At a robot's wrist, a motor pinion drives the hollow input shaft of a reducer through this gear. The pinion has 26 teeth of module 2, 20° pressure angle, and its axis is 85 mm away. The input shaft ends in a flat face with a spigot, 68 mm in diameter and 8 mm high, and six M5 threads on an 86 mm circle. A 50 mm tube passes up through the middle, and the housing's ceiling is 23 mm above the face. The motor peaks at 33 N m and reverses at every move; the gear turns at up to 1,840 rpm in grease. 300 a year are wanted.

With 85 mm between centres and 26 teeth on the pinion, the gear gets 59 teeth. The peak tooth force is 33 / 0.026 = 1.27 kN. Over a width of 18 mm that bends a tooth with about 85 MPa, modest for case-hardened 16MnCr5; the hard skin is there for wear. The 18 mm also leave 5 mm under the ceiling.

The gear is a plain ring. Its 68 mm bore centres on the spigot, so the screws need not locate it, and has a chamfer at the bottom to start it. Six 5.5 mm holes are counterbored 6 mm deep, which sinks the M5 heads 1 mm below the top. Outside the counterbores 8.5 mm of metal remain under the tooth roots.

It is turned, drilled and hobbed soft. The bore is ground after hardening, as heat would otherwise leave the teeth running out.

CAD program (CadQuery, mm):

```python
"""Wrist centre gear."""

import math
import cadquery as cq

LEAD_IN = 0.8
CLEARANCE = {3: 3.4, 4: 4.5, 5: 5.5, 6: 6.6, 8: 9, 10: 11, 12: 13.5, 16: 17.5, 20: 22}
HEAD_D = {3: 5.5, 4: 7, 5: 8.5, 6: 10, 8: 13, 10: 16, 12: 18, 16: 24, 20: 30}
module, wheel, width, bore, circle, screw = 2, 59, 18, 68, 86, 5


def polar(r, angle):
    return (r * math.cos(math.radians(angle)), r * math.sin(math.radians(angle)))


BACKLASH, PRESSURE_ANGLE = 0.1, 20


def toothed(module, teeth):
    """The outline of an involute spur gear, with a tooth on +x."""
    pitch_r, angle = module * teeth / 2, math.radians(PRESSURE_ANGLE)
    base_r, root_r, tip_r = pitch_r * math.cos(angle), pitch_r - 1.25 * module, pitch_r + module
    involute = lambda a: math.tan(a) - a
    half = lambda r: math.degrees((math.pi * module / 2 - BACKLASH) / (2 * pitch_r) + involute(angle) - involute(math.acos(min(base_r / r, 1))))
    radii = [root_r + (tip_r - root_r) * f for f in (0, 0.1, 0.3, 0.6, 1)]
    outline = cq.Workplane("XY").moveTo(*polar(root_r, -half(root_r)))
    for k in range(teeth):
        a, b = 360 * k / teeth, 360 * (k + 1) / teeth
        outline = (
            outline.spline([polar(r, a - half(r)) for r in radii[1:]], includeCurrent=True)
            .threePointArc(polar(tip_r, a), polar(tip_r, a + half(tip_r)))
            .spline([polar(r, a + half(r)) for r in radii[-2::-1]], includeCurrent=True)
            .threePointArc(polar(root_r, (a + b) / 2), polar(root_r, b - half(root_r)))
        )
    return outline.close()


gear = toothed(module, wheel).extrude(width)

# the bore, with its lead-in on the underside
gear = gear.faces(">Z").workplane(origin=(0, 0, 0)).hole(bore)
gear = gear.faces("<Z").edges(cq.selectors.RadiusNthSelector(0)).chamfer(LEAD_IN)

# the counterbored screw holes
gear = (
    gear.faces(">Z")
    .workplane(origin=(0, 0, 0))
    .polarArray(circle / 2, 30, 360, 6)
    .cboreHole(CLEARANCE[screw], math.ceil(HEAD_D[screw] * 1.08), screw + 1)
)

result = gear
```
